This part closes the front of a servo motor, carries its front bearing and bolts it to the machine. Measured rearward from the mounting face, a 12 x 32 x 10 bearing starts at 8 mm and must be held both ways against 232 N radial and 135 N axial. The machine has a 40 mm pilot bore, 2.5 mm deep, and four M5 threads on a 63 mm circle at 45 degrees. A 28 x 7 mm shaft seal may be added from the front. The housing's face lies at 9 mm. It has a 47 mm bore to be sealed against dust and M3 threads at 27 mm radius, at 60, 120, 210 and 330 degrees. Live windings begin at 23.6 mm. Motors stand at 62 mm pitch, and 10,000 are needed a year.

Ten thousand a year pays for a die, so I cast it in A380 and turn the pilot, spigot and bearing seat, which must run true to each other. The plate is 55 mm square and 9 mm thick.

The 32 mm seat starts at 8 mm behind a lip with a 25 mm bore. A groove for a 1.2 mm retaining ring locks the bearing from the rear. The hub ends at 21.2 mm, 2.4 mm short of the live windings, and keeps about 1.6 mm of wall outside the ring groove.

Cored pockets between hub and spigot leave eight ribs at least 2.5 mm wide. They avoid a thick ring of metal that would shrink and turn porous. The seal recess is 7.6 mm deep for the 7 mm seal. A 46.96 mm spigot centres the housing and has a groove for an O-ring of 1 mm cord. The M3 heads sink 3.6 mm deep, clear of the machine's face.

The part in CadQuery (millimetres):

```python
"""Front flange."""

from math import asin, cos, degrees, radians, sin, tan
import cadquery as cq

DRAFT, CORE_DRAFT, CORE_FILLET = 1, 2, 0.6
LEAD_IN, EDGE_BREAK = 0.5, 0.3
SPIGOT_PLAY = 0.04
SQUARE, CORNER_R, FLANGE_T = 55, 5, 9
BOLT_CIRCLE, BOLT_HOLE = 63, 5.8
PILOT_D, PILOT_H, RELIEF_W, RELIEF_DEPTH = 40, 2.1, 1.5, 0.2
SEAL_D, SEAL_FLOOR, LIP_D = 28, 5.5, 25  # the recess takes a DIN 3760 shaft seal 12 x 28 x 7
FRONT_BEARING, FRONT_BEARING_AT = (12, 32, 10), 8
HUB_D, HUB_END = 37.4, 21.2  # 2.4 short of the live end turns
CIRCLIP_D = 33.7
CIRCLIP_GROOVE_W = 1.3
FLANGE_POCKET_R, FLANGE_POCKET_FLOOR, FLANGE_RIBS, RIB_W = 21.4, 6.5, 8, 2.5
TIE_R, TIE_ANGLES = 27, (60, 120, 210, 330)
COVER_SCREW_ANGLES = (30, 150, 240, 300)
M3_CLEAR, M3_BORE, M3_BORE_DEPTH = 3.4, 5.9, 3.6
SPIGOT_L = 4.5
GROOVE_W = 1.6
GROOVE_DEPTH = 0.75
GROOVE_FROM = 1.2
FRONT_BORE_D = 47


def polar(r, angle):
    return r * cos(radians(angle)), r * sin(radians(angle))


def ring_of(r, angles):
    return [polar(r, angle) for angle in angles]


def lean(length, angle=DRAFT):
    return length * tan(radians(angle))


def level(z):
    return cq.Workplane("XY", origin=(0, 0, z))


def circles(part, d, z):
    """The round edges of that diameter at that height."""
    return part.edges("%CIRCLE").filter(
        lambda e: abs(2 * e.radius() - d) < 0.005 and abs(e.arcCenter().z - z) < 0.005
    ).vals()


def annulus(outside, inside, z=0):
    return level(z).circle(outside / 2).circle(inside / 2)


def sector(inner, outer, start, end, corner, inset=0):
    """A ring sector with round corners, all its sides moved inward by the inset"""
    inner, outer, middle = inner + inset, outer - inset, (start + end) / 2
    turn_in, turn_out = degrees(asin(inset / inner)), degrees(asin(inset / outer))
    a, b = polar(inner, start + turn_in), polar(outer, start + turn_out)
    c, d = polar(outer, end - turn_out), polar(inner, end - turn_in)
    return (
        cq.Sketch()
        .segment(a, b)
        .arc(b, polar(outer, middle), c)
        .segment(c, d)
        .arc(d, polar(inner, middle), a)
        .assemble()
        .vertices()
        .fillet(corner - inset)
    )


def flange_pockets():
    """Cored pockets that leave ribs between the bearing hub and the spigot"""
    pitch, rib = 360 / FLANGE_RIBS, RIB_W / radians(HUB_D / 2)
    depth = FLANGE_T + SPIGOT_L - FLANGE_POCKET_FLOOR
    pockets = (
        level(FLANGE_T)
        .pushPoints(ring_of(TIE_R, COVER_SCREW_ANGLES))
        .circle(1.5 + lean(6.5, 3))
        .extrude(-6.5, taper=3)
    )
    for k in range(FLANGE_RIBS):
        outline = (HUB_D / 2 + 0.1, FLANGE_POCKET_R, (k - 0.5) * pitch + rib / 2, (k + 0.5) * pitch - rib / 2, 1)
        mouth = sector(*outline)
        floor = sector(*outline, inset=lean(depth, CORE_DRAFT))
        pocket = (
            level(FLANGE_POCKET_FLOOR)
            .placeSketch(floor, mouth.moved(cq.Location(cq.Vector(0, 0, depth))))
            .loft(ruled=True)
            .faces("<Z")
            .edges()
            .fillet(CORE_FILLET)
        )
        pockets = pockets.union(pocket)
    return pockets


_, seat, width = FRONT_BEARING
spigot = FRONT_BORE_D - SPIGOT_PLAY

flange = (
    cq.Workplane("XY")
    .placeSketch(cq.Sketch().rect(SQUARE, SQUARE).vertices().fillet(CORNER_R))
    .extrude(FLANGE_T, taper=DRAFT)
    .union(level(0).circle(PILOT_D / 2).extrude(-PILOT_H))
    .union(level(0).circle(spigot / 2).extrude(FLANGE_T + SPIGOT_L))
    .union(
        level(FLANGE_T + SPIGOT_L)
        .circle(HUB_D / 2)
        .extrude(HUB_END - FLANGE_T - SPIGOT_L, taper=CORE_DRAFT)
    )
    .cut(flange_pockets())
    .cut(level(-FLANGE_T).circle(LIP_D / 2).extrude(HUB_END + 2 * FLANGE_T))
    .cut(level(SEAL_FLOOR).circle(SEAL_D / 2).extrude(-FLANGE_T))
    .cut(level(FRONT_BEARING_AT).circle(seat / 2).extrude(HUB_END))
)

lead_ins = (
    circles(flange, PILOT_D, -PILOT_H)
    + circles(flange, seat, HUB_END)
    + circles(flange, spigot, FLANGE_T + SPIGOT_L)
)
flange = flange.newObject(lead_ins).chamfer(LEAD_IN)
flange = flange.newObject(circles(flange, SEAL_D, -PILOT_H)).chamfer(EDGE_BREAK)

flange = (
    flange
    .cut(annulus(CIRCLIP_D, LIP_D, FRONT_BEARING_AT + width).extrude(CIRCLIP_GROOVE_W))
    .cut(annulus(SQUARE, spigot - 2 * GROOVE_DEPTH, FLANGE_T + GROOVE_FROM).extrude(GROOVE_W))
    .cut(annulus(PILOT_D + 2 * RELIEF_W, PILOT_D).extrude(RELIEF_DEPTH))
    .copyWorkplane(level(FLANGE_T))
    .polarArray(BOLT_CIRCLE / 2, 45, 360, 4)
    .hole(BOLT_HOLE)
    .copyWorkplane(level(FLANGE_T))
    .pushPoints(ring_of(TIE_R, TIE_ANGLES))
    .hole(M3_CLEAR)
    .cut(level(0).pushPoints(ring_of(TIE_R, TIE_ANGLES)).circle(M3_BORE / 2).extrude(M3_BORE_DEPTH))
)

result = flange
```
